Under a sliding tool rack, a cross rail of 101.6 x 50.8 mm steel tube, standing on edge, is held by posts 1,000 mm to either side of the middle. This part supports it at the middle. Datum is the top of a steel foot plate, 101.6 mm wide and 170 mm deep. The rail's top is 1,645.6 mm above it and must stay clear for bearers that cross it. The rail passes behind the part, against its rear face.

With the rack run out and full of tools, about 4.5 kN comes down here, 51 mm behind the part's centre. Ten a year are needed, for indoor use.

Without a middle support, the rail spans 2 m and sags about 1.5 mm under the loaded rack. A plain upright cures that. It is one length of S235 tube, sawn square and welded to the foot plate and to the rail.

I take the rail's own section, 101.6 x 50.8 mm with a 6.35 mm wall, so there is one tube to stock. The wide side faces the rail and gives a long weld, and it matches the foot plate's width. The post is 1,645.6 mm long and ends flush with the rail's top, so the bearers pass over.

Direct stress is 4,500 N / 1,722 mm² = 2.6 MPa. The offset rail adds 4,500 x 51 / 26,390 = 8.7 MPa of bending. Euler's buckling load is about 510 kN with pinned ends, but the tube yields before that, at 235 x 1,722 = 405 kN; even half of this is far above the load. The post needs no holes.

CAD program (build123d, mm):

```python
"""Rack post, drawn lying along x about its middle. Its foot, the brief's datum, is the end at x = -822.8; the rail lies against the face toward +z."""

from collections import namedtuple
from build123d import *

Tube = namedtuple("Tube", "w h wall r")
TABLE_TOP = 530
PLANK = 50
BEARER, TABLE_SILL = Tube(152.4, 203.2, 9.525, 19), Tube(203.2, 203.2, 9.525, 19)
BASE = TABLE_TOP - PLANK - BEARER.h - TABLE_SILL.h  # top of the foot plate, above the floor
POST = Tube(101.6, 50.8, 6.35, 8)
SLIDE_Z = 1770
CROSS_RAIL_TOP = SLIDE_Z - POST.h


def tube_section(tube):
    RectangleRounded(tube.w, tube.h, tube.r)
    RectangleRounded(tube.w - 2 * tube.wall, tube.h - 2 * tube.wall, tube.r - tube.wall, mode=Mode.SUBTRACT)


with BuildPart() as part:
    with BuildSketch(Plane.YZ):
        tube_section(POST)
    extrude(amount=(CROSS_RAIL_TOP - BASE) / 2, both=True)

result = part.part
```
